This gear takes a servo motor's torque to a large wheel deep inside a robot's elbow. All lengths count from the motor's flange. The motor shaft is 24 mm thick, has its shoulder at 8 mm and its end at 55 mm, and carries an 8 mm wide key and an M8 end thread. The wheel has 90 teeth of module 2 and lies from 102 to 124 mm; the axes are 117 mm apart. A ball bearing of 40 × 62 × 12 mm supports the gear from 83 to 95 mm, and its outer ring can slide in a web. The gear is fitted to the motor first, and enters with its bearing through that 62 mm seat. Peak torque, losses included, is 24.5 N m, at up to 3,700 rpm, in grease. The maker needs 500 a year.

A centre distance of 117 mm leaves 27 teeth for this gear. At peak torque they carry 24.5 / 0.027 = 907 N along the pitch circle, or 965 N on the flank.

I make gear and hub in one piece of 16MnCr5, turned, hobbed and case-hardened. Only the bore and the bearing seat are ground. The teeth are thinned to allow for distortion.

The teeth run from 101 to 125 mm, so they overlap the wheel by 1 mm at each end. Their tips measure 58 mm and pass the 62 mm seat. The bearing comes on from the motor's side over a hub of 38.5 mm and stops at a 46 mm shoulder.

The 24 mm bore ends 1 mm past the shaft. From there it opens to 32 mm, so that an end washer and screw go in from the front. That still leaves 8.5 mm under the tooth roots and 3.25 mm in the hub, the thinnest place, where peak torque gives only about 4 MPa in shear.

The model, in build123d:

```python
"""J4 pinion."""

import math
from dataclasses import dataclass
from build123d import *

LEAD_IN = 0.5
TIGHT = 0.012  # m5 or N6 at a bearing ring that turns; a ring that stands sits in a seat of its own size
BACKLASH = 0.05  # modules off each tooth: 0.2 to 0.3 in a mesh, of which the quench and the centres take half at most
PRESSURE_ANGLE = 20
KEYS = {12: (4, 1.8), 15: (5, 2.3), 20: (6, 2.8), 24: (8, 3.3), 35: (10, 3.3)}  # DIN 6885: shaft -> width, depth in the hub
Z = Vector(0, 0, 1)


def polar(radius, angle):
    return radius * math.cos(math.radians(angle)), radius * math.sin(math.radians(angle))


def circle(pcd, count, start=None):
    """A bolt circle; unless told where to start it straddles the x axis."""
    return [polar(pcd / 2, (180 / count if start is None else start) + 360 * k / count) for k in range(count)]


def outline(corners):
    """A flat face through corners (x, y), or (x, y, radius) where one is rounded."""
    with BuildSketch(mode=Mode.PRIVATE) as sketch:
        Polygon(*[c[:2] for c in corners], align=None)
        for x, y, radius in (c for c in corners if len(c) == 3):
            fillet(sketch.vertices().sort_by_distance((x, y, 0))[0], radius)
    return sketch.sketch.face()


def panel(x0, x1, y0, y1, radius=None):
    return [(x, y, radius) if radius else (x, y) for x, y in ((x0, y0), (x1, y0), (x1, y1), (x0, y1))]


def turn(profile, plane=Plane.XY, mode=Mode.ADD):
    """Revolves corners (r, z) about the plane's normal."""
    side = Plane(plane.origin, x_dir=plane.x_dir, z_dir=-plane.y_dir)
    revolve(side * outline(profile), Axis(plane.origin, plane.z_dir), mode=mode)


def slab(corners, plane, start, end, blend=0, taper=0, mode=Mode.ADD):
    """Extrudes an outline from start to end along the plane's normal; blend rounds the edges of both ends."""
    with BuildPart(mode=Mode.PRIVATE) as block:
        extrude(plane.offset(start) * outline(corners), abs(end - start), dir=plane.z_dir * math.copysign(1, end - start), taper=taper)
        if blend:
            ends = block.faces().filter_by(GeomType.PLANE).filter_by(lambda f: abs(f.normal_at().dot(plane.z_dir)) > 0.999)
            fillet([edge for face in ends for edge in face.edges()], blend)
    add(block.part, mode=mode)


def machine(*cuts):
    if cuts:
        add([tool for cut in cuts for tool in cut.tools()], mode=Mode.SUBTRACT, clean=False)


@dataclass
class Turned:
    """A turned shape from z = start: outside and inside are steps (diameter, up to z). Edges are chamfered, but not those of small drilled bores."""

    start: float
    outside: list
    inside: list = ()
    fits: tuple = ()  # diameters that are finished to a fit
    thread: tuple = None  # diameter, pitch, from z, to z; its relief lies under from
    neck: tuple = None  # diameter, from z, to z of a groove in which a hob runs out

    @property
    def end(self):
        return self.outside[-1][-1]

    def contour(self, steps, side):
        """Corners (r, z) with z rising; a step (d at its start, d at its end, up to z) is a cone."""
        corners, z0 = [], self.start
        for k, (*d, z1) in enumerate(steps):
            r0, r1 = d[0] / 2, d[-1] / 2
            edged = len(d) == 1 and (side > 0 or d[0] > 14 or d[0] > 10 and d[0] in self.fits)
            first = edged and (k == 0 or side * (r0 - steps[k - 1][-2] / 2) > LEAD_IN + 0.1)
            last = edged and (k == len(steps) - 1 or side * (r1 - steps[k + 1][0] / 2) > LEAD_IN + 0.1)
            corners += [(r0 - side * LEAD_IN, z0), (r0, z0 + LEAD_IN)] if first else [(r0, z0)]
            corners += [(r1, z1 - LEAD_IN), (r1 - side * LEAD_IN, z1)] if last else [(r1, z1)]
            z0 = z1
        return [c for k, c in enumerate(corners) if k == 0 or math.dist(c, corners[k - 1]) > 1e-6]

    @property
    def relief(self):
        """Diameter, from z, to z of the thread's run-out groove."""
        d, pitch, z0, _ = self.thread
        return d - 1.6 * pitch, z0 - 3.15, z0

    def build(self):
        outer = self.contour(self.outside, 1)
        inner = self.contour(self.inside, -1) if self.inside else [(0, self.start), (0, outer[-1][1])]
        turn(outer + inner[::-1])
        if self.thread:
            d, z0, z1 = self.relief
            turn(panel(d / 2, self.thread[0] / 2 + 1, z0, z1), mode=Mode.SUBTRACT)
        if self.neck:
            d, z0, z1 = self.neck
            turn(panel(d / 2, d, z0, z1), mode=Mode.SUBTRACT)


def flank(module, teeth, backlash=BACKLASH):
    """One side of an involute tooth gap: (radius, half angle) at the root, where the involute starts, halfway, and past the tip."""
    pitch_r = module * teeth / 2
    base_r, root_r, top_r = pitch_r * math.cos(math.radians(PRESSURE_ANGLE)), pitch_r - 1.25 * module, pitch_r + 1.15 * module

    def involute(r):
        angle = math.acos(min(1, base_r / r))
        return math.tan(angle) - angle

    low = max(base_r, root_r + 0.3 * module)
    return [(r, math.pi / 2 / teeth + backlash / teeth + involute(r) - involute(pitch_r)) for r in (root_r, low, (low + top_r) / 2, top_r)]


def tooth_gap(left, right):
    return Wire([Edge.make_line(left[0], left[1]), Edge.make_three_point_arc(*left[1:]), Edge.make_line(left[3], right[3]),
                 Edge.make_three_point_arc(*right[:0:-1]), Edge.make_line(right[1], right[0]), Edge.make_line(right[0], left[0])])


@dataclass
class Spur:
    """Spur teeth from z = start to end, one of them on the +x axis."""

    module: float
    teeth: int
    start: float
    end: float

    @property
    def tip(self):
        return self.module * (self.teeth + 2)

    def apart(self, other):
        return self.module * (self.teeth + other.teeth) / 2

    def tools(self):
        sides = [[(r * math.cos(a), side * r * math.sin(a), self.start - 0.2) for r, a in flank(self.module, self.teeth)] for side in (-1, 1)]
        gap = Solid.extrude(Face(tooth_gap(*sides)), Z * (self.end - self.start + 0.4))
        return [gap.rotate(Axis.Z, 360 * (k + 0.5) / self.teeth) for k in range(self.teeth)]


@dataclass
class Keyway:
    """A broached keyway on the +x side of a bore, DIN 6885."""

    d: float
    start: float
    end: float

    def tools(self):
        width, depth = KEYS[self.d]
        return [Solid.make_box(self.d / 2 + depth, width, self.end - self.start + 2, Plane((0, -width / 2, self.start - 1)))]


def turned_piece(shape, *cuts):
    with BuildPart() as part:
        shape.build()
        machine(*cuts)
    return part.part


BEARINGS = {6001: (12, 28, 8), 6002: (15, 32, 9), 6003: (17, 35, 10), 6004: (20, 42, 12), 6005: (25, 47, 12), 6801: (12, 21, 5), 6814: (70, 90, 10), 6903: (17, 30, 7), 6908: (40, 62, 12)}


@dataclass
class Motor:
    label: str
    name: str
    flange: float
    thick: float
    pilot: float
    pcd: float
    screw: int
    shaft: float
    reach: float
    rotor: tuple  # diameter, length
    ends: tuple  # rear ends of stator, brake and encoder
    kg: tuple  # stator, rotor, brake, encoder
    shoulder: float = 8

    @property
    def holes(self):
        return circle(self.pcd, 4)

    @property
    def bearings(self):
        return -17, 12 - self.ends[0]

    @property
    def power_socket(self):
        return self.flange / 2 + 16, 18, 25 - self.ends[0]

    @property
    def encoder_socket(self):
        return 56, -20, 5 - self.ends[2]


WRIST_MOTOR = Motor("Wrist motor", "AC servo motor 2.2 kW 400 V 10.5 N m, 4500 rpm at most, with 24 V brake 16 N m and absolute encoder",
                    130, 12, 110, 145, 8, 24, 55, (70, 90), (150, 195, 232), (6.2, 2.8, 1.6, 0.6))


def side(corners, y0, y1, blend=0, mode=Mode.ADD):
    """Extrudes a side view (x, z) from y0 to y1."""
    slab(corners, Plane.XZ, -y1, -y0, blend, mode=mode)


def pinion(motor, teeth, hub, fits=()):
    """hub: the steps behind the teeth. Past the motor's shaft the bore opens out for the end washer."""
    floor = motor.reach + 1
    bore = [(motor.shaft, floor)] + [(32, teeth.end)] * (teeth.end > floor)
    return Turned(motor.shoulder, [*hub, (teeth.tip, teeth.end)], bore, fits=(motor.shaft, *fits)), teeth, Keyway(motor.shaft, motor.shoulder, floor)


WHEELS = {"J4": Spur(2, 90, 102, 124), "J5": Spur(2, 48, 59, 77), "J6": Spur(2, 40, 37, 55)}  # z from the motors' face
PINION_TEETH = {axis: Spur(2, teeth, WHEELS[axis].start - 1, WHEELS[axis].end + 1) for axis, teeth in (("J4", 27), ("J5", 32), ("J6", 40))}
WEB_REAR = 81
PINION_BEARING_Z = WEB_REAR + 2
PINIONS = {axis: pinion(WRIST_MOTOR, PINION_TEETH[axis], [(40, PINION_TEETH[axis].start)]) for axis in ("J5", "J6")}
PINIONS["J4"] = pinion(WRIST_MOTOR, PINION_TEETH["J4"], [(38.5, WEB_REAR), (40 + TIGHT, PINION_BEARING_Z + BEARINGS[6908][2]), (46, PINION_TEETH["J4"].start)], (40 + TIGHT,))

result = turned_piece(*PINIONS['J4'])
```
